On the cuff of an arm prosthesis, a hand-wound drum takes in a cord, and this part is the axle that the drum turns and slides on. Measured outward from the cuff's arm-side surface, the cuff has a bearing shoulder at 2.2 mm round a 12.6 mm hole, with a 17.2 mm round seat behind it, where this part is bonded with epoxy; nothing may stand proud on the arm side. The drum has a 5 mm bore and fills 2.5 to 12.9 mm. It is pulled out by 1.3 mm to release the cord, against a spring under a cap that sits at 17.2 mm and is held by an M3 screw reaching 4 mm in. The cord pulls sideways with up to 360 N, 4 mm above the surface. A pawl keeps the drum from turning back until it is 1 mm out, and adds a side push of up to 129 N, at most 10.9 mm above the surface. It gets wet and sweaty, and 100 are needed a year.

The load is a strong side pull close to the root, so a solid pin on a broad foot suits it. I turn it in one piece from 316 stainless bar, which stands sweat and water. 303 is easier to cut, but its sulphur makes it pit in salt sweat; for 100 small pins a year, the slower turning matters little.

The foot is 17 mm across and 2.2 mm thick. It goes in from the arm side and can't pass the 12.6 mm hole. The seat centres it, and the epoxy keeps it from turning, tipping or dropping back out. The load is worst with the drum 1 mm out, just before the pawl lets go. The cord then acts 2.8 mm above the shoulder and the pawl 8.7 mm; taken as if in line, they give (360 × 2.8 + 129 × 8.7) / 337 mm³ = 6.3 MPa at the edge of the glued ring, which epoxy on roughened, degreased steel bears. The shaft is 4.95 mm, which gives the drum 0.05 mm of play. In the same position, the cord acts 2.5 mm above the shaft's root and the pawl 8.4 mm: (360 × 2.5 + 129 × 8.4) / 11.9 mm³ = 167 MPa, below the 205 MPa at which 316 yields.

A step 6.4 mm across and 0.3 mm high carries the drum's end, so it rubs on a small ring and not on the whole foot. The top is tapped M3 for 6 mm, with the drill running 2 mm deeper. That hole ends far above the root, where the bending is.

The part in CadQuery (millimetres):

```python
"""Dial post, turned from 316 stainless bar, as 303 pits in sweat."""

import cadquery as cq

M3 = 3
RUN = 0.1  # usual play of a running fit; the drum has half of it on this shaft
LEAD_IN = 0.3
CUFF_BORE_R = 40.3
SPOOL_LOW = 42.8
DIAL_POST_D, DIAL_POST_SEAT_D, DIAL_POST_HEAD_D, DIAL_POST_HEAD_T, DIAL_POST_TOP = 5, 6.4, 17, 2.2, 57.5


def turned(profile):
    """A solid of revolution about z from corners (r, z)."""
    return cq.Workplane("XZ").polyline(profile).close().revolve(360, (0, 0), (0, 1))


def headed(head_d, head_t, d, length):
    """Half section of a pin with a flat head on z = 0."""
    return [(0, 0), (head_d / 2 - LEAD_IN, 0), (head_d / 2, LEAD_IN), (head_d / 2, head_t), (d / 2, head_t), (d / 2, length - LEAD_IN), (d / 2 - LEAD_IN, length), (0, length)]


DIAL_POST_L, DIAL_POST_THREAD = DIAL_POST_TOP - CUFF_BORE_R, 6
DIAL_POST = [*headed(DIAL_POST_HEAD_D, DIAL_POST_HEAD_T, DIAL_POST_SEAT_D, DIAL_POST_L)[:5],
             *headed(DIAL_POST_SEAT_D, SPOOL_LOW - CUFF_BORE_R, DIAL_POST_D - RUN / 2, DIAL_POST_L)[3:]]

result = (
    turned(DIAL_POST)
    .faces(">Z").workplane(origin=(0, 0, DIAL_POST_L))
    .hole(M3, DIAL_POST_THREAD)
    .faces(">Z").workplane(origin=(0, 0, DIAL_POST_L))
    .hole(2.5, DIAL_POST_THREAD + 2)
)
```
